Standard hobby servos have to be held against the inside of a printed hull's wall or roof, with screws put in from outside, and 30 mounts are needed a year. The servo's case is 40 x 20 mm with 2 mm corners and stands 5.5 mm beyond its ears towards the wall; the ears are 2.5 mm thick, with four holes at 48 x 10 mm centred on the case. The hull has two M3 clearance holes on one diagonal of that same pattern, on either hand, and a flat seat, 55 x 27 mm on the wall or two strips of 25 x 6 mm round the holes under the roof; the mount must take the servo's stall torque of 0.36 N m and a 24 N pull across its output, 10 mm off the case's middle.

Hull and servo share one hole pattern, so each gets a diagonal: two screws come through the hull and the other two through the ears. All four holes are threaded M3 right through, so the same frame serves either hand.

The frame is 6 mm thick. That keeps the case, which stands 5.5 mm proud, 0.5 mm off the wall, and gives each screw up to two diameters of thread. Pull and torque together put at most 12 N + (0.36 + 0.24) N m / 49 mm = 24 N across each hull screw, which is little, but threads in plastic would suffer from repeated servo changes, so it is milled from 6061 aluminium.

The outline is 54 x 25 mm with 3 mm corners, inside the wall's seat. The window is 40.5 x 20.5 mm, 0.25 mm clear of the case all round, with 2 mm corners like the case's own, which a small cutter can make.

The part in CadQuery (millimetres):

```python
"""Servo frame."""

import cadquery as cq

M3 = 3
SERVO_L = 40
SERVO_W = 20
SERVO_HOLES = (48, 10)
FRAME_L, FRAME_W, FRAME_T, FRAME_R = 54, 25, 6, 3  # servo frame
WINDOW_PLAY, WINDOW_R, FRAME_BREAK = 0.25, 2, 0.3

window = (
    cq.Workplane("XY")
    .rect(SERVO_L + 2 * WINDOW_PLAY, SERVO_W + 2 * WINDOW_PLAY)
    .extrude(FRAME_T)
    .edges("|Z")
    .fillet(WINDOW_R)
)

frame = (
    cq.Workplane("XY")
    .rect(FRAME_L, FRAME_W)
    .extrude(FRAME_T)
    .edges("|Z")
    .fillet(FRAME_R)
    .cut(window)
    .faces("|Z")
    .edges()
    .chamfer(FRAME_BREAK)
    .faces(">Z")
    .workplane(origin=(0, 0, FRAME_T))
    .rarray(*SERVO_HOLES, 2, 2)
    .hole(M3)
)

result = frame
```
